- Job: joins a screw-in burner to the glass fount of an oil lamp and seals the fount's rim. The user takes the burner out to refill.
- Datum: the top of the glass rim, on the lamp's axis.
- Glass neck: 41 mm across, bore 34 mm. Its round right-hand thread has a 4 mm pitch, measures 43.4 mm over the crest and runs from 0.2 to 7.6 mm below the rim. The glass varies by 1%. Its shoulder starts 16 mm below the rim.
- Washer on the rim: nitrile, 41 mm outside, 30 mm bore, 1.5 mm thick, to be squeezed to 1.2 mm.
- Burner: a 25.6 mm shank, 9 mm long, under a flat shoulder. Its round right-hand thread has a 3 mm pitch, measures 27.2 mm over the crest and lies 1.4 to 7.6 mm below that shoulder.
- A control knob starts 36 mm from the axis; leave room for fingers.
- Indoor use with kerosene; visible. 100,000 a year.

Two threads of different size must share one axis, and one of them is on uneven glass. A single pressing does this: DC01 steel, 0.4 mm, drawn into a skirt and reverse-drawn into a central socket, with both threads rolled in and 5 µm of brass plate.

The skirt's thread leaves 0.3 mm of radial play on the neck. One percent of the neck's radius is 0.22 mm, so a large neck still enters. The ridges overlap the glass thread by 0.9 mm.

The socket is 8.2 mm deep and 27.6 mm inside. It gives the burner 0.2 mm of play and 0.6 mm of overlap. Its outside, 28.4 mm, sits in the washer's 30 mm bore and centres it. The flat top presses the washer and is also the burner's seat.

The lower edge ends in a bead 48.6 mm across, which stiffens the open rim and gives a grip. At 12.8 mm high, the collar stops clear of the glass shoulder.

The model, in CadQuery:

```python
"""Collar. Heights count from its flat top, the burner's seat, 1.6 mm above the glass rim; Z points up."""

from math import cos, radians, sin, tan
import cadquery as cq

HEAVY = 0.4
CORNER = 1.2
NECK_R = 20.5
RUN_OUT, THREAD_START = 1.2, 210
NECK_PITCH, NECK_DEPTH, NECK_PLAY, NECK_THREAD = 4, 1.2, 0.3, (-9.2, -1.8)
SHANK_R, SHANK_PITCH, SHANK_DEPTH, SHANK_PLAY, SHANK_THREAD = 12.8, 3, 0.8, 0.2, (-7.6, -1.4)
SKIRT_R = NECK_R + NECK_DEPTH + NECK_PLAY + HEAVY
SOCKET_R, SOCKET_H = SHANK_R + SHANK_DEPTH + SHANK_PLAY, 8.2
COLLAR_BEAD_R, COLLAR_H = 24.3, 12.8
COLLAR = [(23, -COLLAR_H), (COLLAR_BEAD_R, -COLLAR_H), (COLLAR_BEAD_R, -10.8), (SKIRT_R, -9.8), (SKIRT_R, 0),
          (SOCKET_R, 0), (SOCKET_R, -SOCKET_H)]
COLLAR_RADII = [1, 1, 0.8, CORNER, CORNER]


def polar(r, angle):
    return r * cos(radians(angle)), r * sin(radians(angle))


def wall(profile, t, radii):
    """Section of a wall of even thickness, to the left of its profile."""
    points = [cq.Vector(*p) for p in profile]
    runs = [(b - a).normalized() for a, b in zip(points, points[1:])]
    lefts = [cq.Vector(-run.y, run.x) * t for run in runs]

    # start and end of each corner's arc, on the profile and on the other side of the wall
    near, far = [], []
    for i, r in enumerate(radii):
        trim = r * tan(runs[i].getAngle(runs[i + 1]) / 2)
        start = points[i + 1] - runs[i] * trim
        end = points[i + 1] + runs[i + 1] * trim
        near.append((start, end))
        far.append((end + lefts[i + 1], start + lefts[i]))

    section = cq.Workplane("XZ").moveTo(points[0].x, points[0].y)
    for start, end in near:
        section = section.lineTo(start.x, start.y).tangentArcPoint((end.x, end.y), relative=False)
    tip = points[-1] + lefts[-1]
    section = section.lineTo(points[-1].x, points[-1].y).lineTo(tip.x, tip.y)
    for start, end in reversed(far):
        section = section.lineTo(start.x, start.y).tangentArcPoint((end.x, end.y), relative=False)
    tip = points[0] + lefts[0]
    return section.lineTo(tip.x, tip.y).close()


def shell(profile, t, radii):
    """A round wall of even thickness."""
    return wall(profile, t, radii).revolve(360, (0, 0, 0), (0, 1, 0))


def thread(r, span, pitch, depth):
    """A cylinder with a round thread that runs out at both ends: a ridge, or a groove if depth is negative."""
    low, high = span
    steps = round(10 * (high - low) / pitch)
    sections = []
    for z in (low + (high - low) * k / steps for k in range(steps + 1)):
        rise = depth / 2 * min(1, (z - low) / RUN_OUT, (high - z) / RUN_OUT)
        x, y = polar(abs(rise), THREAD_START + 360 * z / pitch)
        sections.append(cq.Wire.makeCircle(r + rise, cq.Vector(x, y, z), cq.Vector(0, 0, 1)))
    return cq.Workplane(obj=cq.Solid.makeLoft(sections))


def ring(outer, inner, span):
    return cq.Workplane("XY", origin=(0, 0, span[0])).circle(outer).circle(inner).extrude(span[1] - span[0])


def rolled(plain, r, span, pitch, depth):
    """The pressing with a thread rolled into its wall of outside radius r."""
    band = thread(r, span, pitch, depth).cut(thread(r - HEAVY, span, pitch, depth))
    return plain.cut(ring(r + 1, r - 1, span)).union(band)


plain = shell(COLLAR, HEAVY, COLLAR_RADII)
skirted = rolled(plain, SKIRT_R, NECK_THREAD, NECK_PITCH, -NECK_DEPTH)

result = rolled(skirted, SOCKET_R + HEAVY, SHANK_THREAD, SHANK_PITCH, -SHANK_DEPTH)
```
